Design the housing of a 4.5 kW blown motor. Distances run back from its front end.

- Two iron end shields, 443 apart, enter it with spigots 170.08 across and 5 long. The rear one passes on up to 127 N m from a brake. Four M6 rods pull them together, on a 93 radius at top, bottom and both sides.
- The wound stator, 170.18 across and 250 long, sits from 128 to 378. It passes on 75 N m at most and must stay put when hot.
- A cowl tube of 206 bore covers the last 143. Its M6 screws, at 336.5 and 430 on the four diagonals, end in loose threaded bars 14 by 6.
- A terminal box stands on top on four M5 screws, 68 by 34 apart, centred at 48. Winding leads rise into it. Behind them, at 59.5, the earth lead ends on an M5 screw in the housing.
- A blower sends air forward along the outside.

The motor weighs 90 kg and is lifted by one M8 eyebolt. Temperatures start at -30 °C. We build 2,000 a year, and mass counts.

Everything but the ends and the top is the same along the length, so I extrude it in 6063-T6. The section carries 29 fins about 11 high, four T-slots 15 wide inside with a 9.4 mouth, and channels for the rods. That saves four drillings 443 deep.

The wall is 6, and 4.7 at the channels. The stator's interference of 0.18 stresses it to 0.18 / 170 × 69,000 = 73 MPa on average, and more in the cold.

Both shield seats and the stator's seat are bored to 170 in one chucking, which keeps the rotor central. Behind the stator a land of 168.5 forms its stop. A hot housing lets go of the stator, so there is a hole for a dowel of 8.

The slotted ribs are turned to 204.8 under the cowl, with a lead-in. On top, a strip about 15 thick gives the eyebolt its thread, and a milled flat carries the terminal box.

CAD program (CadQuery, mm):

```python
"""Housing. Its front end is at z = 0, with z pointing forward and y up.

Stations named _X are the motor's: they count from its flange face, 47 ahead of the housing's front end, and are negative to the rear.
"""

from math import radians, tan
import cadquery as cq

PITCH = {3: 0.5, 4: 0.7, 5: 0.8, 6: 1, 8: 1.25, 10: 1.5, 14: 1, 16: 1.5, 20: 1.5}
TAP_DRILL = {3: 2.5, 4: 3.3, 5: 4.2, 6: 5, 8: 6.8, 10: 8.5, 14: 13, 16: 14.5, 20: 18.5}
HOUSING_X, HOUSING_L = -47, 443
BORE_D, LAND_D, RAW_BORE_D, ROOT_R, TIP_R = 170, 168.5, 168, 91, 102.3
FIN_ROOT, FIN_TIP = 3.4, 2.5
FIN_ANGLES = (22.5, 31, 59, 69, 80, 86, 94, 100, 111, 121, 149, 157.5, 166.5, 176)  # from the top, on both sides
TOP_FIN_ANGLE = 4
STRIP_Y, STRIP_H, RIB_Y = (-27, 7), 98.5, (12, 22)
SLOT_ANGLES = (45, 135, 225, 315)
SLOT_MOUTH, SLOT_W, SLOT_OUT, SLOT_LIP_R, SLOT_TOP_R = 9.4, 15, 20.5, 99.3, 102.7
RIB_D, RIB_TURNED_L, RIB_LEAD = 204.8, 145, (6, 2)  # under the cowl the ribs are turned, with a lead-in
TIE_R = 93
TIE_CHANNEL = (8.6, 6.6)
REAR_SEAT_L = 8
REAR_SEAT_RAMP = 4
LIFT_X = -299
LIFT_Y = -17
LOCK_X = -400
LOCK_D = 8
LEAD_X, LEAD_Y, LEAD_L, LEAD_W = -85, -15.5, 28, 13  # way of the winding's leads
FLAT_H, FRAME_EARTH_X, FRAME_EARTH_DEPTH = 98, -106.5, 10  # the bare flat under the terminal box, and the earth screw in it
CORE_X = -175
CORE_L = 250
CORE_END = CORE_X - CORE_L
COWL_R = 105
SEAT_X = -95
SEAT_SIZE = 86
SEAT_SCREWS = (68, 34)


def corners(size, x=0, y=0):
    return [(x + i * size[0] / 2, y + j * size[1] / 2) for i, j in ((1, 1), (-1, 1), (-1, -1), (1, -1))]


def lean(height, angle):
    return height * tan(radians(angle))


def turned(points):
    """A round piece from its half section (radius, z)."""
    return cq.Workplane("XZ").polyline(points).close().revolve(360, (0, 0, 0), (0, 1, 0))


def around(piece, angles):
    """Copies of a piece, turned about the z axis."""
    return cq.Workplane().newObject([piece.val().rotate((0, 0, 0), (0, 0, 1), a) for a in angles])


def tapped(d, depth):
    """A blind tapped hole down from z = 0, with the rest of its drilled hole."""
    r, end = TAP_DRILL[d] / 2, depth + 2 * PITCH[d]
    return turned([(0, 0), (d / 2, 0), (d / 2, -depth), (r, -depth), (r, -end), (0, -end - lean(r, 20))])


def housing_section():
    """The extruded section, seen from the shaft end."""
    fin = (
        cq.Workplane()
        .polyline([(ROOT_R - 1, -FIN_ROOT / 2), (TIP_R, -FIN_TIP / 2), (TIP_R, FIN_TIP / 2), (ROOT_R - 1, FIN_ROOT / 2)])
        .close()
        .extrude(-HOUSING_L)
        .edges("|Z and >X")
        .fillet(1)
    )
    half = [(ROOT_R, -SLOT_W / 2), (SLOT_LIP_R, -SLOT_W / 2), (SLOT_LIP_R, -SLOT_MOUTH / 2), (COWL_R, -SLOT_MOUTH / 2)]
    t_slot = (
        cq.Workplane()
        .polyline(half + [(x, -y) for x, y in reversed(half)])
        .close()
        .extrude(-HOUSING_L)
        .edges("|Z")
        .edges(cq.selectors.BoxSelector((SLOT_LIP_R - 0.1, -SLOT_W, -HOUSING_L), (SLOT_LIP_R + 0.1, SLOT_W, 0)))
        .fillet(0.5)
        .edges("|Z and <X")
        .fillet(1)
    )
    ribs = (
        cq.Workplane()
        .polarArray(COWL_R - 9, SLOT_ANGLES[0], 360, 4)
        .rect(18, SLOT_OUT)
        .pushPoints([(sum(RIB_Y) / 2, COWL_R - 9)])
        .rect(RIB_Y[1] - RIB_Y[0], 18)
        .extrude(-HOUSING_L)
        .intersect(cq.Workplane().circle(SLOT_TOP_R).extrude(-HOUSING_L))
    )
    strip = (
        cq.Workplane()
        .center(sum(STRIP_Y) / 2, STRIP_H - 8)
        .rect(STRIP_Y[1] - STRIP_Y[0], 16)
        .extrude(-HOUSING_L)
    )
    # metal round the tie rods' holes
    ties = cq.Workplane().polarArray(STRIP_H - 6, 180, 180, 3).rect(12, 13).extrude(-HOUSING_L)
    channels = cq.Workplane().polarArray(TIE_R, 0, 360, 4).slot2D(*TIE_CHANNEL, 90).extrude(-HOUSING_L)
    fin_angles = [90 - a for a in (TOP_FIN_ANGLE, *FIN_ANGLES, *(-a for a in FIN_ANGLES))]
    return (
        cq.Workplane()
        .circle(ROOT_R)
        .extrude(-HOUSING_L)
        .union(ribs)
        .union(strip)
        .union(ties)
        .union(around(fin, fin_angles))
        .cut(around(t_slot, SLOT_ANGLES))
        .cut(channels)
        .cut(cq.Workplane().circle(RAW_BORE_D / 2).extrude(-HOUSING_L))
    )


def housing_bore():
    """Both shields' seats and the stator's as one line, from the front; the land between them is the stator's shoulder."""
    r, land, shoulder, seat = BORE_D / 2, LAND_D / 2, CORE_END - HOUSING_X, REAR_SEAT_L - HOUSING_L
    return [(r + 0.8, 0), (r, -0.8), (r, shoulder), (land, shoulder), (land, seat + REAR_SEAT_RAMP), (r, seat), (r, 0.8 - HOUSING_L), (r + 0.8, -HOUSING_L)]


def housing_ribs():
    """The turned tops of the ribs, from the rear end."""
    r, (length, drop) = RIB_D / 2, RIB_LEAD
    return [(r - drop, -HOUSING_L), (r, length - HOUSING_L), (r, RIB_TURNED_L - HOUSING_L), (COWL_R, RIB_TURNED_L - HOUSING_L)]


seat_end = SEAT_X - SEAT_SIZE / 2 - 2 - HOUSING_X
top = cq.Plane(origin=(0, STRIP_H, -HOUSING_X), xDir=(0, 0, 1), normal=(0, 1, 0))  # its x and y are the motor's

# flat for the terminal box
flat = cq.Workplane(origin=(0, FLAT_H, seat_end)).box(SEAT_SIZE, 10, -seat_end, centered=(True, False, False))
holes = (
    cq.Workplane(top)
    .pushPoints([(LEAD_X, LEAD_Y)])
    .slot2D(LEAD_L, LEAD_W)
    .pushPoints(corners(SEAT_SCREWS, SEAT_X))
    .circle(5 / 2)
    .pushPoints([(LIFT_X, LIFT_Y)])
    .circle(8 / 2)
    .pushPoints([(LOCK_X, LIFT_Y)])
    .circle(LOCK_D / 2)
    .extrude(-20)
)
earth_place = cq.Location(top) * cq.Location((FRAME_EARTH_X, LEAD_Y, FLAT_H - STRIP_H))
earth = tapped(5, FRAME_EARTH_DEPTH).val().moved(earth_place)

housing = (
    housing_section()
    .cut(turned([(0, 0), *housing_bore(), (0, -HOUSING_L)]))
    .cut(turned([*housing_ribs(), (COWL_R, -HOUSING_L)]))
    .cut(flat)
    .cut(holes)
    .cut(cq.Workplane(obj=earth))
)

result = housing
```
